This part ends a drone's fixed inner arm and carries the outer arm, which folds sideways by 111°; x runs outward along the arm from the joint's face and y to the pivot's side. The inner tube, 30 x 38 mm with 10 mm corners, ends at x −12, with tapped M3 holes in all four sides at −60 and −30 and 9 mm ports above and below at −45. The outer arm's 34 mm round fitting turns on a vertical 6 x 50 mm shoulder screw at (−8, 23) with a knuckle 34 mm high, and is locked open by a sleeve with a 5 mm pitch thread on a 41.6 mm core and a cone narrowing to 38.4 mm from x 28 to 41, both completed by the fitting's ribbed back, which meets this part at y 5; a clip's mount takes two M3 screws at x −6, y −26, 8 mm above and below the axis. The rotor lifts with 118 N at x 363.5, its wires pass through, and we need 18,000 a year.

At the pivot the rotor's lift makes 118 × 371.5 = 44 N m. Two lugs reach almost 25 mm above and below the axis and hold bronze bushes 43.8 mm apart between centres. Unaided, each would carry 1.0 kN, or 28 MPa on 6 x 6 mm.

On the side away from the pivot a half shell runs out to x 41. The fitting swings into it and stops there, which sets the open position. Outside, the shell has three turns of the sleeve's thread and half of its cone.

The inner tube sits 62 mm deep, held by eight M3 screws, in a wall that thins from 2.5 mm at the bulkhead to 2.0 mm behind the mouth's bead. The socket's core needs draft, so straight ribs beside the screws keep the fit at 0.15 mm a side. A funnel in the bulkhead leads the wires' plug through.

PA6-GF30 makes all this in one moulding. Fan-shaped pockets in the lugs and pockets in the clip's block keep thick places from sinking.

The model, in CadQuery:

```python
"""Hinge body."""

from math import radians, tan
import cadquery as cq

DRAFT = 0.6  # degrees, on mouldings
M3_CLEAR = 3.4
M3_HEAD_ROOM = 6.4
M3_INSERT_D = 4
SIDES = (-1, 1)
ARM_W = 30
ARM_H = 38
ARM_R = 10
ARM_ROOT, ARM_L = 72, 256
ARM_PLAY = 0.15
CABLE_WAY = 22
JOINT_AT = 340
PIVOT = (-8, 23)
PIVOT_D = 6
PIVOT_L = 50
BODY_L, BODY_WALL, FLANGE_T, FLANGE_BACK = 74, 2.7, 12, 26
BODY_SCREWS, PORT_X, PORT_D = (-60, -30), -45, 9
BEAD_L, BEAD_H, SCREW_RING = 3, 0.8, 8.6  # the bead round the body's mouth, and the ring round each screw's head
LUG_Z, LUG_GAP, BUSH_D, BUSH_L = PIVOT_L / 2 - 0.1, 17.3, 10, 6
FITTING_D = 34
KNUCKLE_R = 6.5
SHELL_R, SHELL_TIP_R, SHELL_L, SHELL_CONE, SHELL_EDGE, SHELL_LEAD = 20.8, 19.2, 41, 28, 5, 1.3
THREAD_FLANK = 15
THREAD_PITCH = 5
THREAD_H = 1.8
THREAD_TIP = 1.3
THREAD_FROM = 4.5
THREAD_TURNS = 3
CLIP_PIN = (-6, -35)
MOUNT_SCREW_Z = 8

ARM_END = ARM_ROOT + ARM_L - JOINT_AT
BODY_Y, BODY_Z = ARM_W / 2 + BODY_WALL, ARM_H / 2 + BODY_WALL
SEAT_R = FITTING_D / 2 + 0.03
BULKHEAD = ARM_END + 3
CONE_SLOPE = (SHELL_R - SHELL_TIP_R) / (SHELL_L - SHELL_CONE)


def brick(x0, x1, y0, y1, z0, z1):
    size = (abs(x1 - x0), abs(y1 - y0), abs(z1 - z0))
    return cq.Workplane("XY").box(*size, centered=False).translate((min(x0, x1), min(y0, y1), min(z0, z1)))


def arm_section(grow, x0, x1, angle=0):
    """The inner arm's outline, grown all round and extruded from x0 to x1; it narrows on the way by the draft angle."""
    section = cq.Sketch().rect(ARM_W + 2 * grow, ARM_H + 2 * grow).vertices().fillet(ARM_R + grow)
    return cq.Workplane("YZ", origin=(x0, 0, 0)).placeSketch(section).extrude(x1 - x0, taper=angle)


def lock_thread(foot):
    """The lock's thread: single right-hand turns about x that rise from the radius `foot`."""
    crest = SHELL_R + THREAD_H
    half = THREAD_TIP / 2 + (crest - foot) * tan(radians(THREAD_FLANK))
    turn = (
        cq.Workplane("XZ")
        .polyline([(foot, -half), (crest, -THREAD_TIP / 2), (crest, THREAD_TIP / 2), (foot, half)])
        .close()
        .sweep(cq.Wire.makeHelix(THREAD_PITCH, THREAD_PITCH, foot), isFrenet=True)
        .val()
    )
    starts = [THREAD_FROM + k * THREAD_PITCH for k in range(THREAD_TURNS)]
    return cq.Workplane("XY").newObject(
        [turn.moved(cq.Location(cq.Plane.named("YZ", origin=(x, 0, 0)))) for x in starts]
    )


def shell_body():
    """The outside of the half shell: a cylinder that ends in the locking cone."""
    tip = [(SHELL_L - SHELL_LEAD, SHELL_TIP_R + SHELL_LEAD * CONE_SLOPE), (SHELL_L, SHELL_TIP_R - SHELL_LEAD)]
    return (
        cq.Workplane("XY")
        .polyline([(-1, 0), (-1, SHELL_R), (SHELL_CONE, SHELL_R), *tip, (SHELL_L, 0)])
        .close()
        .revolve(360, (0, 0), (1, 0))
    )


def arm_socket():
    """The hinge body's socket for the inner arm."""
    play = ARM_PLAY + 0.02 + (ARM_END + BODY_L) * tan(radians(0.5))
    bore = arm_section(play, -BODY_L, ARM_END, 0.5)
    for s in SIDES:  # straight ribs beside the screws take up the draft
        bore = bore.cut(brick(-BODY_L, 0, 2.2 * s, 3.4 * s, -BODY_Z, BODY_Z))
        bore = bore.cut(brick(-BODY_L, 0, -BODY_Y, BODY_Y, 2.2 * s, 3.4 * s))
    mouth = arm_section(ARM_PLAY + 1, -BODY_L, 2 - BODY_L, 30)
    return bore.union(arm_section(ARM_PLAY, -BODY_L, ARM_END)).union(mouth)


def seat_gap():
    """The opening of the seat on the side of the pivot."""
    knuckle = cq.Workplane("XY").center(*PIVOT).circle(KNUCKLE_R + 0.25).extrude(30, both=True)
    shoulder = brick(-40, BULKHEAD, -1, BODY_Y, -30, 30).cut(knuckle)
    return (
        cq.Workplane("YZ", origin=(-30, 0, 0))
        .polyline([(0, -SEAT_R - 0.1), (32, -LUG_GAP - 0.15), (32, LUG_GAP + 0.15), (0, SEAT_R + 0.1)])
        .close()
        .extrude(SHELL_L + 30)
        .cut(shoulder)
    )


# Half shell with its thread
body = shell_body().union(lock_thread(SHELL_R - 0.4)).cut(brick(-5, SHELL_L + 5, SHELL_EDGE, 30, -30, 30))

# Socket for the inner arm, and the flange with its two lugs
skin = arm_section(BODY_WALL, -BODY_L, BULKHEAD - 0.5)
body = body.union(skin).union(arm_section(BODY_WALL + BEAD_H, -BODY_L, BEAD_L - BODY_L))

ring_r, head_r, lean = SCREW_RING / 2, (M3_HEAD_ROOM - 0.2) / 2, BEAD_H * tan(radians(10))
ring = (
    cq.Workplane("XZ")
    .polyline([(head_r, 0), (ring_r, 0), (ring_r - lean, BEAD_H), (head_r + lean, BEAD_H)])
    .close()
    .revolve(360, (0, 0), (0, 1))
)
for x in BODY_SCREWS:
    for angle, reach in ((0, BODY_Z), (90, BODY_Y), (180, BODY_Z), (270, BODY_Y)):
        body = body.union(ring.translate((x, 0, reach)).rotate((0, 0, 0), (1, 0, 0), angle))

lug_foot = (0, -3 - FLANGE_T * 18 / 13)  # the lug's sloping edge runs through (-FLANGE_T, -3)
lug_plan = cq.Sketch().polygon([lug_foot, (0, 31), (-25, 31), (-25, 15), lug_foot]).vertices(">Y").fillet(6)
lugs = cq.Workplane("XY").placeSketch(lug_plan).extrude(LUG_Z, taper=DRAFT)
block = (
    cq.Workplane("XY")
    .polyline([(-FLANGE_T, -FLANGE_BACK - 1), (0, -FLANGE_BACK - 1), (0, 5), (-FLANGE_T, 5)])
    .close()
    .extrude(LUG_Z, taper=DRAFT)
)
flange = lugs.union(block).mirror("XY", union=True)
body = body.union(flange.cut(brick(-30, 10, -FLANGE_BACK - 5, -FLANGE_BACK, -30, 30)))

# Socket, with a funnel that leads the loom's plug through the bulkhead
funnel_r, funnel_l = (CABLE_WAY + 3) / 2, BULKHEAD - ARM_END
funnel = cq.Solid.makeCone(
    funnel_r, funnel_r - funnel_l * tan(radians(25)), funnel_l, cq.Vector(ARM_END, 0, 0), cq.Vector(1, 0, 0)
)
body = body.cut(arm_socket()).cut(cq.Workplane(obj=funnel))

# Seat, open on the side of the pivot
seat = cq.Workplane("YZ", origin=(BULKHEAD, 0, 0)).circle(SEAT_R).extrude(SHELL_L - BULKHEAD)
body = body.cut(seat).cut(seat_gap())

# The pockets and insert holes of the ribbed block that carries the clip
pockets = [(-4.2, 4.2, 18), *((s * z0, s * z1, y) for s in SIDES for z0, z1, y in ((11.8, 16.2, 13), (17.8, LUG_Z - 2, 4)))]
wall = cq.Workplane("YZ", origin=(-FLANGE_T, 0, 0)).circle(SEAT_R + 2.2).extrude(FLANGE_T)
for z0, z1, y in pockets:
    pocket = (
        cq.Workplane("ZX", origin=(-FLANGE_T / 2, -FLANGE_BACK - 1, (z0 + z1) / 2))
        .placeSketch(cq.Sketch().rect(abs(z1 - z0), FLANGE_T - 4.4).vertices().fillet(0.8))
        .extrude(FLANGE_BACK + 1 - y, taper=1)
    )
    body = body.cut(pocket.cut(wall))
inserts = (
    cq.Workplane("ZX", origin=(0, -FLANGE_BACK, 0))
    .pushPoints([(s * MOUNT_SCREW_Z, CLIP_PIN[0]) for s in SIDES])
    .circle(M3_INSERT_D / 2)
    .extrude(7)
)
body = body.cut(inserts)

# Screw holes from all four sides
for plane in ("XY", "XZ"):
    screws = cq.Workplane(plane).pushPoints([(x, 0) for x in BODY_SCREWS]).circle(M3_CLEAR / 2).extrude(LUG_Z, both=True)
    body = body.cut(screws)

# Pockets in the lugs
fan = [[(-1.8, 18), (-1.8, -2), (-5.6, -2), (-5.6, 16.4)], [(-7.2, 16), (-7.2, -2), (-10.5, -2), (-15.5, 5.5), (-10.3, 16.2)],
       [(-11.6, 16.8), (-16.6, 7.2), (-22.6, 15.2), (-14, 19.3)], [(-15, 20.8), (-23, 17), (-23, 22.4), (-15, 23)], [(-15, 24.6), (-23, 24), (-22, 28.6), (-13, 29)]]
for cell in fan:
    core = (
        cq.Workplane("XY", origin=(0, 0, -LUG_Z))
        .placeSketch(cq.Sketch().polygon([*cell[::-1], cell[-1]]).vertices().fillet(0.6))
        .extrude(LUG_Z - LUG_GAP - 1.8, taper=1)
        .cut(skin)
    )
    body = body.cut(core).cut(core.mirror("XY"))

# Bushes, pivot and cable port
bush = cq.Workplane("XY", origin=(0, 0, -LUG_Z)).center(*PIVOT).circle((BUSH_D - 0.08) / 2).extrude(BUSH_L)
body = body.cut(bush).cut(bush.mirror("XY"))
body = body.cut(cq.Workplane("XY").center(*PIVOT).circle((PIVOT_D + 1) / 2).extrude(LUG_Z, both=True))
body = body.cut(cq.Workplane("XY").center(PORT_X, 0).circle(PORT_D / 2).extrude(LUG_Z, both=True))

result = body
```
